- Each end of a rigid axle is a hollow box between two upright cross plates. This part closes the box's top and its inner end.
- Datum: wheel's axis, at the vehicle's centre line; heights are from the axis.
- Cross plates: inner faces 292 mm apart, from 54 below to 42 above.
- Inner end of the box: 145 out. A 2 mm tie from the other box is welded to the wall there, 146 out and 8 below, and takes the wheels' side thrust. The drive's mounting plate begins 282 out.
- Two M8 bolt heads sit inside the box on that plate, 132 ahead and behind, 38 below. They must be tightened from the inner end.
- Two M10 lock nuts sit inside the box on the cross plate nearer the coil-over's lug, 264 out, 12 above and 25 below. Their bolts reach 13 in from that plate.
- A coil-over's lug, 60 wide, stands on the top, 211 out and about 118 from the middle; it brings 1.25 kN.
- Load: 6.1 kN fore and aft at the wheel, which tries to slide one cross plate past the other.
- Ploughs through mud and snow, which must not stay inside.
- Quantity: 800 a year.

The cross plates need a web between them that stops them sliding past each other. One L-shaped sheet makes the top and the inner wall, with a single bend instead of a weld at the corner. The bottom stays open, so mud drops out.

It is 3 mm S355, laser cut and folded, 292 mm long. The top is 136 mm wide and the wall 96 mm high.

A window of 84 x 150 mm with 25 mm corners lets mud fall through the top. It leaves 71 mm at each end, so 6.1 kN gives 6,100 / (2 x 71 x 3) = 14 MPa of mean shear. Its edge is 75 mm from the middle, so the coil-over's lug stands on full sheet.

Two 20 mm holes in the wall lie in line with the drive's lower bolts, and a socket on an extension passes through them. On the coil-over lug's side the lower M10 nut then stands in its way: the socket is about 18 mm across, so it needs 9 mm round the M8 bolt's axis, and the nut leaves about 7. That M8 bolt is therefore tightened before the M10 bolt goes in, and the M10 bolt must come out before the M8 is tightened again.

The part in FreeCAD (millimetres):

```python
"""Axle box. x runs outward from the vehicle's centre line, y = 0 is at the wheel's axis, and z is the height over the ground, so the wheel's axis lies at z = 280."""

import math
import FreeCAD as App
import Part
from FreeCAD import Vector

TYRE_R = 280
THICK = 3
WEB_SPAN = 292
BOX_X = 145
BOX_BOTTOM = 226
BOX_TOP = 322
END_PLATE = 6
JOINT_X = 300
LID = 12
MOUNT_X = 132
MOUNT_BOLTS = [(s * MOUNT_X, y) for s in (-1, 1) for y in (-38, 68)]

LID_X = JOINT_X - LID

y = WEB_SPAN / 2
back = BOX_X + 1
front = LID_X - END_PLATE

# Sheet bent at an inside radius of its own thickness
inner_r = THICK
outer_r = inner_r + THICK
bend_x = back + outer_r
bend_z = BOX_TOP - outer_r
diagonal = math.sqrt(0.5)


def point(x, z):
    return Vector(x, -y, z)


outer_bend = Part.Arc(
    point(back, bend_z),
    point(bend_x - outer_r * diagonal, bend_z + outer_r * diagonal),
    point(bend_x, BOX_TOP),
)
inner_bend = Part.Arc(
    point(bend_x, BOX_TOP - THICK),
    point(bend_x - inner_r * diagonal, bend_z + inner_r * diagonal),
    point(back + THICK, bend_z),
)
profile = Part.Wire([
    Part.makeLine(point(back, BOX_BOTTOM), point(back, bend_z)),
    outer_bend.toShape(),
    Part.makeLine(point(bend_x, BOX_TOP), point(front, BOX_TOP)),
    Part.makeLine(point(front, BOX_TOP), point(front, BOX_TOP - THICK)),
    Part.makeLine(point(front, BOX_TOP - THICK), point(bend_x, BOX_TOP - THICK)),
    inner_bend.toShape(),
    Part.makeLine(point(back + THICK, bend_z), point(back + THICK, BOX_BOTTOM)),
    Part.makeLine(point(back + THICK, BOX_BOTTOM), point(back, BOX_BOTTOM)),
])
box = Part.Face(profile).extrude(Vector(0, WEB_SPAN, 0))

for u, v in MOUNT_BOLTS:
    if v < 0:
        # a socket reaches the drive's lower bolts
        box = box.cut(Part.makeCylinder(10, THICK, Vector(back, u, TYRE_R + v), Vector(1, 0, 0)))

# mud falls through
opening = Part.makeBox(84, 150, THICK, Vector((BOX_X + LID_X) / 2 - 42, -75, BOX_TOP - THICK))
corners = [e for e in opening.Edges if abs(e.Length - THICK) < 1e-6]
box = box.cut(opening.makeFillet(25, corners))

result = box.removeSplitter()
Part.show(result)
```
